A robot's head nods on a shaft above its neck. This part stands on the neck and carries the shaft and the motor that turns it. 20 a year.

Datum: the nod axis, above the middle of the neck.
- Neck: top face 50 mm below, 42 mm across, with a 26 mm spigot 4 high round a 22 mm cable hole, and four M3 threads at ±13.9 fore and aft, ±8 across.
- Shaft: 8 mm, in two flanged bearings 16 mm outside, flanges 1 mm thick. Its clips lie against the flanges, 24 mm to each side.
- Motor: 32 mm square flange, four M3 threads on 36 mm, 68 mm long, parallel to the shaft. The taut belt sets 52.5 mm between axes, and needs adjustment. Its pulleys run 27 to 36 mm to the right.
- Encoder reader: on the left, one M3 screw 34 mm below the axis, and two 2 mm pegs, 2 long, 4.2 mm fore and aft of the screw.
- Camera cables rise through the middle.
- Head 2.5 kg, peak torque 3.5 N m.

The cables need the middle, so the part is a fork, milled from an aluminium block. Its outline and both bearing seats come from one set-up, which keeps the shaft free. The gap is milled last, while the block is no longer needed stiff.

The clips and flanges set the outside width: 2 × (24 − 1) = 46 mm. With cheeks of 7 mm the gap is 32 mm. The foot is 10 mm thick, bored 26 mm for the neck's spigot, and its four screws are reached through the gap.

The motor goes above the shaft, on the inner face of the right cheek. As it is 68 mm long, the left cheek ends 18 mm above the axis, below the motor. Slots allow 0.8 mm each way for belt tension.

At 3.5 N m the belt pulls 137 N, some 12 mm outside the cheek's middle. Beside the bearing, where 18 × 7 mm remain, that bends it to about 11 MPa.

The part in FreeCAD (millimetres):

```python
"""Tilt fork. Stands on the neck, with the tilt shaft and its motor."""

import math
import FreeCAD as App
import Part
from FreeCAD import Vector

READER_X = 34
BELT_SLIDE = 0.8
READER_PEGS = (-4.2, 4.2)
NECK_BELT = 114
NECK_TEETH = (80, 40)
NECK_D = 42
NECK_TOP = 1100
NECK_PCD = 32
NECK_SPIGOT = 26
TILT_Z = 1150
GAP_ROUND = 5
TILT_FORK = (16, 23)
NECK_MOTOR_PCD = 36
DOWN = Vector(0, 0, -1)
RIGHT = Vector(0, 1, 0)
LEFT = Vector(0, -1, 0)
PITCH = {2: 0.4, 3: 0.5, 4: 0.7, 5: 0.8, 6: 1, 8: 1.25}
CLEAR = {2: 2.4, 3: 3.4, 4: 4.5, 5: 5.5, 6: 6.6, 8: 9}


def sin(angle):
    return math.sin(math.radians(angle))


def cos(angle):
    return math.cos(math.radians(angle))


def circle(d, count, start=0):
    return [(d / 2 * cos(start + k * 360 / count), d / 2 * sin(start + k * 360 / count)) for k in range(count)]


def corners(a, b):
    return [(i * a, j * b) for i in (-1, 1) for j in (-1, 1)]


def slab(x0, x1, y0, y1, z0, z1):
    return Part.makeBox(x1 - x0, y1 - y0, z1 - z0, Vector(x0, y0, z0))


def drill(body, places, out, d, depth):
    """Holes from places on a face, whose normal is out."""
    return body.cut([Part.makeCylinder(d / 2, depth, place, out * -1) for place in places])


def tap(body, places, out, d, depth):
    """Blind threads: the core drill runs three pitches further."""
    body = drill(body, places, out, d, depth)
    return drill(body, places, out, d - PITCH[d], depth + 3 * PITCH[d])


def slots(body, places, depth):
    """For the M3 of a motor, which slides along z to tension its belt."""
    r = CLEAR[3] / 2
    side, slide, end = Vector(r, 0, 0), Vector(0, 0, BELT_SLIDE), Vector(0, 0, BELT_SLIDE + r)
    tools = []
    for place in places:
        a, b = place - side - slide, place + side - slide
        c, d = place + side + slide, place - side + slide
        wire = Part.Wire([
            Part.Arc(a, place - end, b).toShape(),
            Part.LineSegment(b, c).toShape(),
            Part.Arc(c, place + end, d).toShape(),
            Part.LineSegment(d, a).toShape(),
        ])
        tools.append(Part.Face(wire).extrude(LEFT * depth))
    return body.cut(tools)


def outline(points):
    """A face from corners (x, y, radius)."""
    arcs = []
    for k, (x, y, radius) in enumerate(points):
        corner = Vector(x, y, 0)
        before = (Vector(*points[k - 1][:2], 0) - corner).normalize()
        after = (Vector(*points[(k + 1) % len(points)][:2], 0) - corner).normalize()
        half = before.getAngle(after) / 2
        reach = radius / math.tan(half)
        middle = (before + after).normalize() * (radius / math.sin(half) - radius)
        arcs.append((corner + before * reach, corner + middle, corner + after * reach))
    edges = []
    for k, arc in enumerate(arcs):
        edges.append(Part.LineSegment(arcs[k - 1][2], arc[0]).toShape())
        edges.append(Part.Arc(*arc).toShape())
    return Part.Face(Part.Wire(edges))


def prism(points, length, placement):
    body = outline(points).extrude(Vector(0, 0, length))
    body.Placement = placement
    return body


def oblong(x0, x1, y0, y1, radius):
    return [(x0, y0, radius), (x1, y0, radius), (x1, y1, radius), (x0, y1, radius)]


def belt_span(teeth, big, small):
    """Distance between the axes at which a GT2 belt of so many teeth lies taut."""
    r1, r2, span = big / math.pi, small / math.pi, teeth / 2
    for _ in range(8):
        a = math.asin((r1 - r2) / span)
        span = (2 * teeth - r1 * (math.pi + 2 * a) - r2 * (math.pi - 2 * a)) / (2 * math.cos(a))
    return span


def reader_seat(body, place, out, depth):
    """One screw holds an encoder's reader, and two pegs aim it."""
    body = tap(body, [place], out, 3, depth)
    return drill(body, [place + Vector(x, 0, 0) for x in READER_PEGS], out, 2, 2.5)


def neck_span():
    return belt_span(NECK_BELT, *NECK_TEETH)


def neck_holes():
    return corners(NECK_PCD / 2 * cos(30), NECK_PCD / 2 * sin(30))


def neck_motor_holes():
    """In the corners of its flange, where a key passes pulley and belt."""
    return circle(NECK_MOTOR_PCD, 4, 45)


foot, (inner, outer) = NECK_TOP - TILT_Z, TILT_FORK
span = neck_span()
across = App.Placement(Vector(0, outer, 0), App.Rotation(Vector(1, 0, 0), 90))
along = App.Placement(Vector(-NECK_D, 0, 0), App.Rotation(Vector(1, 1, 1), 120))

fork = prism([(-NECK_D / 2, foot, 2), (NECK_D / 2, foot, 2), (NECK_D / 2, foot + 12, 8), (17, foot + 24, 30), (17, span + 18, 4), (-17, span + 18, 4), (-17, foot + 24, 30), (-NECK_D / 2, foot + 12, 8)], 2 * outer, across)
fork = fork.cut(prism(oblong(-inner, inner, foot + 10, 100, GAP_ROUND), 2 * NECK_D, along))
fork = drill(fork, [Vector(0, outer, 0)], RIGHT, 16, 2 * outer)  # two F688
fork = drill(fork, [Vector(0, outer, span)], RIGHT, 10, outer)
fork = fork.cut(slab(-NECK_D, NECK_D, -outer, 0, 18, 100))  # the left cheek ends under the motor
fork = slots(fork, [Vector(x, outer, span + z) for z, x in neck_motor_holes()], outer)
fork = reader_seat(fork, Vector(0, -outer, -READER_X), LEFT, outer - inner + 1)
fork = drill(fork, [Vector(0, 0, foot)], DOWN, NECK_SPIGOT, 12)
fork = drill(fork, [Vector(x, y, foot) for x, y in neck_holes()], DOWN, CLEAR[3], 10)

result = fork.removeSplitter()
Part.show(result)
```
